Motor capacitors are held by steel clips whose closed loop is 47.6 mm inside and 10 mm wide, but the cans vary from 44 to 46 mm in diameter. Something soft must fill the gap all round, so that a can neither rattles nor slips while a piston compressor shakes it. A can weighs up to 165 g and sits in two clips; the space is warm and may be damp. The need is 200,000 a year, four to each motor.

The gap between can and clip runs from 0.8 mm on the largest can to 1.8 mm on the smallest. A foam ring 2 mm thick is squeezed in every case: by about a tenth on a 44 mm can, a third on a 45 mm one and nearly 60% on a 46 mm one. The grip on the smallest cans is the weak end and should be tested.

Closed-cell EPDM suits the warmth and soaks up no water. The ring is cut from foam tube, which needs no mould.

Its bore is 44 mm, so it slips on the smallest can and stretches over the others, staying in place while the clip goes on. The width is 10 mm, the same as the clip, so the steel touches foam over its full width.

The model, in build123d:

```python
"""Strap liner."""

from build123d import *

STRAP_W = 10
LINER_D = 44
LINER_T = 2


def outline(corners):
    with BuildSketch() as sketch:
        Polygon(*[c[:2] for c in corners], align=None)
        for u, v, radius in [c for c in corners if len(c) == 3]:
            fillet(sketch.vertices().sort_by_distance((u, v, 0))[0], radius)
    return sketch.sketch


def turned(corners, arc=360):
    with BuildPart() as body:
        with BuildSketch(Plane.XZ):
            add(outline(corners))
        revolve(axis=Axis.Z, revolution_arc=arc)
    return body.part


inner = LINER_D / 2
outer = LINER_D / 2 + LINER_T
z0 = -STRAP_W / 2
z1 = STRAP_W / 2

result = turned([(inner, z0), (outer, z0), (outer, z1), (inner, z1)])
```
